- Job: first driver in the gear train of a micro servo, fixed on the motor's shaft.
- Datum: the motor's front face, z=0. Shaft: steel, 1.0 mm, ending at z 3.7. A fixed nose surrounds it up to z 1.0.
- Driven wheel: 45 teeth, module 0.2, 20°, profile shift −0.4, teeth thinned by 0.035 mm for backlash, at 5.5 mm centres; face z 2.1 to 3.1, and it can rise 0.2 mm. It must turn once for 4.5 turns of the motor.
- The motor is fitted with this part already on, through a 3.37 mm hole.
- Load: 1.6 mN·m at stall; up to about 34,000 rpm; greased.
- Quantity: 200,000 a year.

A 4.5:1 reduction to 45 teeth means 10 teeth. A shift of +0.4 counters undercut at so low a number and matches the wheel's −0.4, so the centres stay at 5.5 mm. The tip circle is 2.56 mm, which passes the 3.37 mm hole.

The load is small: 1.6 N on a 1 mm face of module 0.2 is 8 MPa before tooth form, so brass will do. The tooth form runs the whole length, so the part is chamfered, drilled, reamed and parted from drawn pinion rod on a lathe, with no tooth cutting.

It is 2.2 mm long, from z 1.5 to the shaft's end. That clears the nose by 0.5 mm and covers the wheel throughout its end play. The 0.985 mm bore is a press fit. Even at 50 MPa of grip and a friction of 0.1 it holds about 15 mN·m. A small countersink guides it onto the shaft.

The model, in CadQuery:

```python
"""Motor pinion. Here z=0 is its end towards the motor, 1.5 mm above the motor's front face."""

import math
import cadquery as cq

BREAK = 0.1


class Gear:
    def __init__(self, module, teeth, shift, tip_d, length, backlash):
        self.module, self.teeth, self.shift = module, teeth, shift
        self.tip_d, self.length, self.backlash = tip_d, length, backlash


PRESSURE_ANGLE, DEDENDUM, ROOT_FILLET, BACKLASH = 20.0, 1.25, 0.3, 0.035  # dedendum and fillet in modules
MOTOR_PINION = Gear(0.2, 10, 0.4, 2.56, 2.2, 0)
TIGHT = 0.015
MOTOR_SHAFT_D = 1.0
MOTOR_PINION_BORE = MOTOR_SHAFT_D - TIGHT


def root_d(gear):
    return gear.module * (gear.teeth + 2 * gear.shift - 2 * DEDENDUM)


def flank(gear, r, side):
    """The point at radius r on one flank of the tooth gap that lies on +x."""
    alpha, pitch_r = math.radians(PRESSURE_ANGLE), gear.module * gear.teeth / 2
    gap = gear.module * (math.pi / 2 - 2 * gear.shift * math.tan(alpha)) + gear.backlash
    angle = math.acos(min(pitch_r * math.cos(alpha) / r, 1))
    half = gap / 2 / pitch_r + (math.tan(angle) - angle) - (math.tan(alpha) - alpha)
    return r * math.cos(half), side * r * math.sin(half)


def tooth_gap(gear):
    """The tooth gap that lies on +x, as long as the gear."""
    root_r, out_r = root_d(gear) / 2, gear.tip_d / 2 + BACKLASH
    start_r = max(root_r + gear.module / 2, gear.module * gear.teeth / 2 * math.cos(math.radians(PRESSURE_ANGLE)))
    mid_r = (start_r + out_r) / 2
    return (
        cq.Workplane("XY")
        .moveTo(*flank(gear, root_r, 1))
        .lineTo(*flank(gear, start_r, 1))
        .threePointArc(flank(gear, mid_r, 1), flank(gear, out_r, 1))
        .threePointArc((out_r, 0), flank(gear, out_r, -1))
        .threePointArc(flank(gear, mid_r, -1), flank(gear, start_r, -1))
        .lineTo(*flank(gear, root_r, -1))
        .threePointArc((root_r, 0), flank(gear, root_r, 1))
        .close()
        .extrude(gear.length)
        .edges("|Z")
        .edges("<X")
        .fillet(ROOT_FILLET * gear.module)
    )


def spur_pinion(gear):
    """An involute pinion that has a tooth on +x."""
    pinion = cq.Workplane("XY").circle(gear.tip_d / 2).extrude(gear.length).faces(">Z").edges().chamfer(BREAK)
    gap = tooth_gap(gear)
    for i in range(gear.teeth):
        pinion = pinion.cut(gap.rotate((0, 0, 0), (0, 0, 1), (i + 0.5) * 360 / gear.teeth))
    return pinion


result = (
    spur_pinion(MOTOR_PINION)
    .faces("<Z")
    .workplane(origin=(0, 0, 0))
    .cskHole(MOTOR_PINION_BORE, MOTOR_PINION_BORE + 2 * BREAK, 90)
)
```
